What the child sees from the front of this hopping toy is its chest and lower jaw, which ride up and down by 23 mm with the sliding body while the head above stays still, so that the mouth opens and shuts. Measured from the motor shaft, the part sticks to two foam pads, 12.7 mm square, 50.4 mm ahead and centred 4 and 32 mm below, and should cover a battery box 21 mm wide and a release tab that hangs 73 mm below. The head is 48.5 mm wide and its lower edge comes down to 29.7 mm above the shaft; the feet stand 47.9 mm apart, and with the spring wound and the robot leaning fully forward the floor is reached 85 mm below. It carries no load, and 50,000 are needed a year.

One flat piece does both jobs, since chest and jaw move together. It is 0.5 mm card, printed and die-cut, with no folds, and the two pads hold it.

The jaw is 45.5 mm wide, a little less than the head, and 16 mm high. Its top edge lies 27.5 mm above the shaft, so the mouth closes to a 2.2 mm gap and opens by the full 23 mm. A throat 22 mm wide and 5.5 mm high parts jaw from chest.

The chest is 36 mm wide, which hides the box and still passes between the feet with about 6 mm on each side. It ends 78.5 mm below the shaft. That covers the release tab and stays short of the floor at full lean, unless a child pushes the body down by hand. All corners are rounded by 0.8 mm.

The part in build123d (millimetres):

```python
"""Chest, drawn flat: x runs across the robot, y up from the height of the motor shaft, and z forward from the pads, 50.4 mm ahead of the shaft."""

from build123d import *

CARD = 0.5
JAW_W, JAW_H, JAW_TOP, THROAT_W, THROAT_H, CHEST_W, CHEST_H = 45.5, 16, 27.5, 22, 5.5, 36, 84.5
CARD_R = 0.8


def rounded(corners):
    """A face from corners (u, v, radius)."""
    with BuildSketch() as face:
        Polygon(*[corner[:2] for corner in corners], align=None)
        for u, v, radius in corners:
            if radius:
                fillet(face.vertices().sort_by_distance((u, v, 0))[0], radius)
    return face.sketch


def both_sides(half):
    """Corners of the right half, and their mirror images."""
    return half + [(-u, v, radius) for u, v, radius in reversed(half)]


def chest_outline():
    chin = JAW_TOP - JAW_H
    collar = chin - THROAT_H
    half = [(CHEST_W / 2, collar - CHEST_H), (CHEST_W / 2, collar), (THROAT_W / 2, collar),
            (THROAT_W / 2, chin), (JAW_W / 2, chin), (JAW_W / 2, JAW_TOP)]
    return both_sides([(u, v, CARD_R) for u, v in half])


with BuildPart() as chest:
    extrude(rounded(chest_outline()), CARD)

result = chest.part
```
